Two of these close the long left side of a machine's table frame, 120 a year. Each must come off by hand, without tools, to reach the drives behind it.

The opening is 1345 mm wide between posts and 530 mm high, from the sill's top to the rail above. Measured from the middle of the sill and the frame's outer face, two 6 mm pins stand 2 mm out of the sill, 500 mm to each side and 11 mm in. Two magnet catches of 60 N hang under the rail, 450 mm to each side. Their magnets touch the panel's back 7 to 15 mm below the rail, and the catch bodies above them begin 22 mm behind the outer face. The face should be flush with the frame. Hands go in snap-in pulls that need a cut-out of 106 × 34 mm and 16 mm of depth. People brush past the edges all day.

Magnets ask for steel, so the panel is DC01 sheet, 1 mm thick and about 6 kg. Flat, it would flap; all four edges are folded back 18 mm, which stiffens it and turns the cut edges away from hands. Eighteen millimetres covers the pull's depth and stays 4 mm short of the catch bodies.

It is 1341 mm wide, for 2 mm of air at each post, and 527 mm high. The 3 mm left on top lets it lift clear of the 2 mm pins. Two 8 mm holes in the lower flange drop over them with room to find their place.

The pulls sit 350 mm each side of the middle and 66 mm below the top, near the magnets that they must break loose. The blank is laser-cut and bent. The flanges stop short of each other at the corners, so nothing is welded, and the panel is powder coated.

With the panel off, a hand can reach the running belt and its pulleys, 75 mm behind the face and 9 mm above the opening. So a coded safety switch under the rail has to cut the motors' power when the panel comes off. For its actuator, the top flange has two 4 mm holes with M4 press-in studs that point down, 22 mm apart about the panel's middle and 10.5 mm in from the face. They take an actuator up to 18 mm deep, and a washer on each stud keeps it clear of the bend. The studs' heads lie flush; a screw's head, 2.2 mm high, would leave 0.8 mm of the 3 mm on top, too little to lift the panel off its 2 mm pins. The studs are pressed in before the panel is coated, with their threads masked.

The rail's designer is asked for two tapped M4 holes in its underside for each of the two panels, 22 mm apart over that panel's middle and 33 mm behind the outer face; a switch 18 mm deep then sits 4.5 mm behind the actuator. The controls' designer is asked for two switches that work on steel, one for each panel, both wired to the safety relay that cuts the motors' power. Until both are fitted and wired, nothing stops that hand, and the machine must not run.

CAD program (FreeCAD, mm):

```python
"""Side panel."""

import math

import FreeCAD as App
import Part
from FreeCAD import Vector

LENGTH = 2870
FRAME_LOW, FRAME_TOP = 100, 750
TUBE = 60
POST = FRAME_TOP - TUBE - FRAME_LOW
SIDE_BAY = (LENGTH - 3 * TUBE) / 2
SHEET = 1.2
PANEL_T = 1
PANEL_HIGH = POST - TUBE - 3
PANEL_FLANGE = 18
PANEL_GAP = 2
HANDLE_CUT, HANDLE_X, HANDLE_DROP = (106, 34), 350, 66
PANEL_PIN_X = 500
PANEL_PIN_IN = 11
PANEL_PIN = 6
SWITCH_STUD_X, SWITCH_STUD_IN, SWITCH_STUD = 11, 10.5, 4  # flush M4 press-in studs for the safety switch's actuator


def folded(wide, deep, length, t, r):
    """Sheet along z with both side edges folded back to +y, with bends of inner radius r."""
    x = wide / 2
    bend = t + r

    def line(a, b):
        return Part.makeLine(Vector(*a), Vector(*b))

    def arc(side, radius):
        """Bend from the flange to the face, on the left (-1) or right (1)."""
        cx = side * (x - bend)
        d = radius * math.sqrt(0.5)
        return Part.Arc(
            Vector(cx + side * radius, bend, 0),
            Vector(cx + side * d, bend - d, 0),
            Vector(cx, bend - radius, 0),
        ).toShape()

    wire = Part.Wire([
        line((-x, deep), (-x, bend)),
        arc(-1, bend),
        line((bend - x, 0), (x - bend, 0)),
        arc(1, bend),
        line((x, bend), (x, deep)),
        line((x, deep), (x - t, deep)),
        line((x - t, deep), (x - t, bend)),
        arc(1, r),
        line((x - bend, t), (bend - x, t)),
        arc(-1, r),
        line((t - x, bend), (t - x, deep)),
        line((t - x, deep), (-x, deep)),
    ])
    return Part.Face(wire).extrude(Vector(0, 0, length))


def block(x0, x1, y0, y1, z0, z1):
    return Part.makeBox(x1 - x0, y1 - y0, z1 - z0, Vector(x0, y0, z0))


def pan(wide, high, deep, t, r):
    """A sheet facing -y with all four edges folded back; it stands on z = 0."""
    bend = t + r
    sides = folded(wide, deep, high - 2 * bend, t, r)
    sides.translate(Vector(0, 0, bend))
    ends = folded(high, deep, wide - 2 * bend, t, r)
    ends.Placement = App.Placement(Vector(wide / 2 - bend, 0, high / 2), App.Rotation(Vector(0, 1, 0), -90))
    return sides.fuse(ends).removeSplitter()


def handle_cut(x, z, wide, high):
    return block(x - wide / 2, x + wide / 2, 0, SHEET, z - high / 2, z + high / 2)


wide = SIDE_BAY - 2 * PANEL_GAP
high = PANEL_HIGH

cuts = []
for s in (-1, 1):
    cuts.append(handle_cut(s * HANDLE_X, high - HANDLE_DROP, *HANDLE_CUT))
    cuts.append(Part.makeCylinder((PANEL_PIN + 2) / 2, PANEL_T, Vector(s * PANEL_PIN_X, PANEL_PIN_IN, 0)))
    cuts.append(Part.makeCylinder(SWITCH_STUD / 2, PANEL_T, Vector(s * SWITCH_STUD_X, SWITCH_STUD_IN, high - PANEL_T)))

result = pan(wide, high, PANEL_FLANGE, PANEL_T, SHEET).cut(cuts)
Part.show(result)
```
